The console of a robot needs a corner piece at its front left, between the recess in front and the flat cover on the side. It stands on a deck and carries the edges of two neighbours. Two a year.

Datum: deck top; x from the robot's middle, f forward from its axle.
- A band below the deck has its corners at (170, 202.6) and (229, 132.2); the cheek continues that facet upward.
- A lid lies on it 202 mm above the deck. Its bent front edge passes over the corner at (170, 202.6) and needs 2 mm more room there.
- A front plate lies on f = 202.6, with M3 screws at x = 164, 132 and 194 mm up. The recess opening begins at x = 158.
- The side cover lies on x = 229, with M3 screws at f = 114, 13 and 188 mm up.
- The deck has two M4 threads, 22 mm apart, 14 mm behind the facet's middle.
- Knocks up to 100 N; no screws on the facet.

Three faces in a row suit one bent sheet: a 12 mm front flange, the 92 mm facet and a 28 mm side flange, all 202 mm high. The two upright bends make it stiff against knocks, so 2 mm 5052 is enough. Laser cutting and a press brake need no tooling for two a year.

The flanges carry self-clinching M3 nuts, because nobody can hold a loose nut behind them once the console is closed. At x = 164 the nut sits in the middle of the 12 mm flange. The edge of its hole is only 2 mm from the bend, which would pull it out of round. So the two front holes are lasered at 3 mm and drilled to 4.2 mm after bending, before the nuts are pressed in.

A foot, 40 mm wide and 22 mm long, folds inward from the facet's lower edge, with reliefs at both ends. Two M4 screws hold it from inside, so the facet stays plain.

The top edge is 2.5 mm lower round the front corner, where the lid's bend passes. The piece is tumbled and powder-coated.

CAD program (build123d, mm):

```python
"""Left cheek. z is measured from the floor, with the deck top at 375; y points rearward from the axle, so f = -y."""

import math
from build123d import *

def sin(degrees):
    return math.sin(math.radians(degrees))


def cos(degrees):
    return math.cos(math.radians(degrees))


def at(point, way):
    """A place whose z axis points that way: for a screw, from the work to its head."""
    return Plane(point, z_dir=way).location


def both(*points):
    """The points, and their mirror images on the right side."""
    return [(side * x, *rest) for side in (1, -1) for x, *rest in points]


def on_top(points, z):
    return [at((x, y, z), UP) for x, y in points]


UP = (0, 0, 1)
REAR = (0, 1, 0)
HANGING = (Align.CENTER, Align.CENTER, Align.MAX)
CLEAR = {3: 3.4, 4: 4.5, 5: 5.5, 6: 6.6, 8: 9, 10: 10.5}
CLINCH = {3: (4.2, 6.3, 1.5), 4: (5.4, 7.9, 2)}  # self-clinching nuts: hole, body, height
SKIN, STIFF = 2, 3  # sheet for covers, and for brackets
BEND_R = {SKIN: 2, STIFF: 4}
HALF_WIDTH = 231
COVER_X = HALF_WIDTH - SKIN
DECK_Z = 369
DECK_T = 6
DECK_TOP = DECK_Z + DECK_T
BAND_STEP = 20
BAND_R = COVER_X / sin(3 * BAND_STEP)
BAND = [(BAND_R * sin(k * BAND_STEP), -BAND_R * cos(k * BAND_STEP)) for k in range(-3, 4)]
CONSOLE_TOP, CHEEK_X, CHEEK_END_Y, CHEEK_FOOT_SCREWS = 579, 158, -104, (-11, 11)
CHEEK_Y = BAND[5][1]
CHEEK = [(CHEEK_X, CHEEK_Y), BAND[5], BAND[6], (COVER_X, CHEEK_END_Y)]
CHEEK_FOOT = Plane((Vector(*BAND[5], DECK_TOP) + Vector(*BAND[6], DECK_TOP)) / 2, x_dir=UP, z_dir=(cos(2.5 * BAND_STEP), sin(2.5 * BAND_STEP), 0)).reverse()
BROW_SCREWS = both((164, 507), (164, 569))
CHEEK_SCREWS = [(-114, 563), (-114, 388)]


def beside(points, gap):
    """The open polyline that runs gap to the left of this one."""
    line = [Vector(p) for p in points]
    sides = [Vector(a.Y - b.Y, b.X - a.X).normalized() for a, b in zip(line, line[1:])]
    return [tuple(p + (m + n) * (gap / (1 + m.dot(n))))[:2] for p, m, n in zip(line, sides[:1] + sides, sides + sides[-1:])]


def nearest(sketch, point):
    return sketch.vertices().sort_by_distance((*point, 0))[0]


def folded(points, thick):
    """Section of a bent sheet that lies to the left of the polyline."""
    other = beside(points, thick)
    with BuildSketch() as section:
        Polygon(*points, *other[::-1], align=None)
        for a, b, c, d in zip(points, points[1:], points[2:], other[1:]):
            outer, inner = (b, d) if (Vector(b) - Vector(a)).cross(Vector(c) - Vector(b)).Z > 0 else (d, b)
            fillet(nearest(section, outer), BEND_R[thick] + thick)
            fillet(nearest(section, inner), BEND_R[thick])
    return section.sketch


def bent_tab(corner, width, leg):
    """A tab bent up from a cover's edge, between reliefs. corner: x runs into the sheet, y along the tab."""
    with BuildSketch(corner) as relief:
        Rectangle(6 * SKIN, 2 * SKIN)
    extrude(relief.sketch, width / 2 + SKIN, both=True, mode=Mode.SUBTRACT)
    with BuildSketch(corner) as section:
        add(folded([(0, leg), (0, 0), (4 * SKIN, 0)], SKIN))
    extrude(section.sketch, width / 2, both=True)


def drilled(places, d, depth):
    with Locations(*places):
        Cylinder(d / 2, depth, align=HANGING, mode=Mode.SUBTRACT)


CHEEK_FEET = both(*[tuple(CHEEK_FOOT.from_local_coords((0, 14, z)))[:2] for z in CHEEK_FOOT_SCREWS])
CHEEK_NUT_AT = [place for side in (1, -1) for place in [at((side * x, CHEEK_Y + SKIN, z), REAR) for x, z in BROW_SCREWS[:2]]
                + [at((side * (COVER_X - SKIN), y, z), (-side, 0, 0)) for y, z in CHEEK_SCREWS]]

top = CONSOLE_TOP - SKIN
with BuildPart() as cheek:
    with BuildSketch(Plane.XY.offset(DECK_TOP)):
        add(folded(CHEEK, SKIN))
    extrude(amount=top - DECK_TOP, dir=UP)
    with Locations(Pos(*BAND[5], top) * Rot(0, 0, 2.5 * BAND_STEP) * Pos(-16, 0)):  # room for the lid's bend
        Box(40, 40, 5, mode=Mode.SUBTRACT)
    bent_tab(CHEEK_FOOT, 40, 22)
    drilled(on_top(CHEEK_FEET[:2], DECK_TOP + SKIN), CLEAR[4], SKIN)
    drilled(CHEEK_NUT_AT[:4], CLINCH[3][0], SKIN)

result = cheek.part
```
